A spring balancer on a robot arm has a steel can, 203 mm outside and 193 mm inside. We need the end that closes it and passes its pull to a rod eye. Zero is the can's end face, positive outward.

- The eye is weldable cast steel. Its 50 mm neck ends at +10 mm, and from there a spigot of 39.6 mm, 15 mm long, points into the can.
- Inside, a piston normally stands at -13 mm and comes as near as -8.3 mm. Its face is plain between radii of 52 and 90 mm.

The pull is 7.5 kN with the arm upright and 13 kN at the end of the stroke, with every move of the arm. When the balancer is changed, fitters must be able to push the piston back from this end, so that its pins come out unloaded. In service, oil mist has to stay out. We make 200 a year.

Can and eye are both weldable steel, so I make the head from S355 and weld it to both. That leaves no thread to work loose under a load that comes and goes with each move.

It is a turned disc of 203 mm, 10 mm thick, with a spigot of 192.5 mm that enters the can by 6 mm and centres it for welding. The spigot can't be much longer, because the piston comes to 8.3 mm and only 2.3 mm remain. Disc and spigot together are 16 mm thick, and the 40 mm bore through them takes the whole 15 mm of the eye's spigot.

Two M12 x 1.5 holes go through on a 140 mm circle, over the plain part of the piston's face. Long screws put in there push the piston back, each against about 3.8 kN with the arm upright. At other times plugs close them.

The model, in CadQuery:

```python
"""Balancer head. The can's end face, zero in the brief, lies at z = -85 here; z rises outward."""

import cadquery as cq

PLUG_THREAD = (12, 1.5)
LEAD_IN = 0.5

EYE_NECK = 75
TUBE_BORE = 40
CAN_D = 203
CAN_BORE = 193
CAN_Z = (-760, -EYE_NECK - 10)

spigot = (
    cq.Workplane("XY", origin=(0, 0, CAN_Z[1] - 6))
    .circle((CAN_BORE - 0.5) / 2)
    .extrude(6)
    .faces("<Z")
    .edges()
    .chamfer(LEAD_IN)
)

CAN_HEAD = (
    cq.Workplane("XY", origin=(0, 0, CAN_Z[1]))
    .circle(CAN_D / 2)
    .extrude(-EYE_NECK - CAN_Z[1])
    .edges("%CIRCLE")
    .chamfer(LEAD_IN)
    .union(spigot)
    .faces(">Z")
    .workplane(origin=(0, 0, 0))
    .hole(TUBE_BORE)
    .edges(cq.selectors.RadiusNthSelector(0))
    .chamfer(LEAD_IN)
)

# screws put in here take up the springs, so that the balancer's pins come out unloaded
# threads are plain, at their major diameter
result = (
    CAN_HEAD.faces(">Z")
    .workplane(origin=(0, 0, 0))
    .polarArray(140 / 2, 90, 360, 2)
    .hole(PLUG_THREAD[0])
)
```
